- Cover over the all-round eye of a quadcopter's infrared obstacle sensor.
- Datum: the eye's vertical axis, at the outer face of the sensor's cap; z up.
- Cap: 1.2 mm thick, with a 5.6 mm hole. Below it a light shroud surrounds the axis, its nearest wall 3.3 mm away.
- Mirror: a cone hanging point down, 3.16 mm across at its base at z = 2.3, with a half-round back of 1.58 mm radius above. The dome must hold it on the axis.
- Echoes arrive level from every side, strike the cone and go straight down to a receiver. Nothing opaque may stand in either path.
- It is the highest point of the craft and gets touched and knocked.
- Dry weather, sunlight, 0 to 40 °C.
- Yearly need: 60,000.

Infrared has to pass through the wall, and the dome gets knocked, so it is moulded in a polycarbonate that passes infrared and looks black.

It is a tube 5.4 mm across under a half-round crown, with a wall of about 1.1 mm. The straight part stands level with the cone, so echoes from all sides meet the same wall. The inside of the crown has a radius of 1.63 mm. The mirror's round back seats there with 0.05 mm for glue and centres itself. The bore below stays open down to the receiver and widens slightly so the core can leave.

A flange 6.4 mm across and 1 mm thick sits under the cap, 0.4 mm wider a side than the hole. The dome can't be pulled out, but a push from above is held only by the glue. The flange can't grow much, since the shroud is 0.1 mm away. The mould parts under the flange, out of sight.

The part in FreeCAD (millimetres):

```python
"""Obstacle dome. The cap's outer face round it, the floor of the cap's sunk field, lies at z = 68."""

import math

import FreeCAD as App
import Part
from FreeCAD import Vector

WALL = 1.2
RIB = 1.0
GLUE_GAP = 0.05
HEAD_Z = (58.6, 68.3)
PANEL = (12, 20, 0.3)  # the sunk field on top
DOME_D, DOME_TOP = 5.4, 73
DOME_FLANGE_D = 6.4
DOME_BORE = 3.26

seat, radius = HEAD_Z[1] - PANEL[2] - WALL - GLUE_GAP, DOME_D / 2
middle, bore = DOME_TOP - radius, DOME_BORE / 2


def arc(r):
    """Quarter circle about the dome's middle, from the axis down to the side."""
    d = r * math.sqrt(0.5)
    return Part.Arc(Vector(0, 0, middle + r), Vector(d, 0, middle + d), Vector(r, 0, middle)).toShape()


side = Part.makePolygon([
    Vector(bore, 0, middle),
    Vector(bore + 0.09, 0, seat - RIB),
    Vector(DOME_FLANGE_D / 2, 0, seat - RIB),
    Vector(DOME_FLANGE_D / 2, 0, seat),
    Vector(radius + 0.05, 0, seat),
    Vector(radius, 0, middle),
])
axis_line = Part.makeLine(Vector(0, 0, DOME_TOP), Vector(0, 0, middle + bore))
profile = Part.Face(Part.Wire(side.Edges + [arc(radius), axis_line, arc(bore)]))
dome = profile.revolve(Vector(0, 0, 0), Vector(0, 0, 1), 360)

result = dome
Part.show(result)
```
